- Seals a removable drone canopy to the flat plate below it, against rain and spray (IP64).
- The canopy's rim is 1.6 mm thick. From the centre, x right and y aft, its outer line has corners at (162, 35), (111, 40), (111, 127.6), (51.4, 162) and (37, 167), mirrored about both axes and rounded by 4 mm.
- Two screw pads bulge from that line: 22 mm wide, with round ends centred on (±132, 46), running forward into the outline.
- Hard stops hold the rim 2 mm above the plate.
- The plate reaches 0.5 mm beyond the rim. Inside, the first 5 mm is free to a height of 3.5 mm.
- Four M3 button heads, 5.7 mm across and 1.65 mm high, stand on the plate at (±107, ±34). Nothing stands within 10 mm of the corners at (±162, ±35), or of those where the pads leave the outline.
- The canopy comes off for service, and the seal must stay behind.
- 50 needed yearly.

The rim stops 2 mm above the plate, so the seal starts thicker: 3 mm foam, squeezed by a third. The hard stops set the squeeze, and tightening the screws can't crush it further.

The band is 5 mm wide, from 0.5 mm outside the rim's line to 4.5 mm inside. The 1.6 mm rim therefore lands fully on foam even if the canopy sits half a millimetre off. Along the sides, the inner edge stays within the free 5 mm. At the pads' roots it reaches nearly 7 mm in, and at the corners near (±162, ±35) 5.5 mm, both over bare plate.

At the four corners near (±111, ±40), the rim line's 4 mm rounding would bring it 6 mm in, and the foam would overlap the screw heads there by 0.3 mm. These four inner corners are therefore rounded by 8 mm. The edge lies 4.7 mm in and clears the heads by 1 mm.

It is one closed ring that follows the screw pads too, with no butt joint to leak. A laser cuts that outline from sheet without a die, which 50 a year wouldn't repay. The ring is glued to the plate, so it stays in place when the canopy is lifted.

The part in CadQuery (millimetres):

```python
"""Canopy gasket."""

import math
import cadquery as cq

GASKET_FREE = 3
GASKET_W = 5
INNER_ROOT_R = 8  # keeps the foam off the screw heads at the wings' roots
DOME_X = 111
DOME_Y = 162
BROW_REACH = 166
NOSE_Y, NOSE_W, WING_X, WING_TIP, WING_ROOT = 167, 37, 162, 35, 40
KNOB_AT = (132, 46)
KNOB_PAD_R = 11


def both_sides(x, y):
    return [(x, y), (-x, y)]


def canopy_plan(grow, root_r=4):
    """The line of the canopy's rim, grown outward; root_r rounds the corners at the wings' roots."""
    at_root = lambda e: abs(e.Center().x) < DOME_X + 5 and abs(e.Center().y) < WING_ROOT + 5
    brow_x = lambda y: (BROW_REACH - y * math.sin(math.radians(60))) * 2
    brow_y = (BROW_REACH - DOME_X / 2) / math.sin(math.radians(60))
    quarter = [(WING_X, WING_TIP), (DOME_X, WING_ROOT), (DOME_X, brow_y), (brow_x(DOME_Y), DOME_Y), (NOSE_W, NOSE_Y)]
    half = quarter + [(-x, y) for x, y in quarter[::-1]]
    plan = (
        cq.Workplane("XY")
        .polyline(half + [(-x, -y) for x, y in half])
        .close()
        .offset2D(grow, "intersection")
        .extrude(GASKET_FREE)
    )
    plan = plan.edges("|Z").filter(lambda e: not at_root(e)).fillet(4)
    plan = plan.edges("|Z").filter(at_root).fillet(root_r)

    knob_x, knob_y = KNOB_AT
    pads = (
        cq.Workplane("XY")
        .pushPoints(both_sides(knob_x, knob_y))
        .circle(KNOB_PAD_R + grow)
        .extrude(GASKET_FREE)
    )
    necks = (
        cq.Workplane("XY")
        .pushPoints(both_sides(knob_x, knob_y - KNOB_PAD_R))
        .rect(2 * (KNOB_PAD_R + grow), 2 * KNOB_PAD_R)
        .extrude(GASKET_FREE)
    )
    return plan.union(pads).union(necks)


result = canopy_plan(0.5).cut(canopy_plan(0.5 - GASKET_W, INNER_ROOT_R))
```
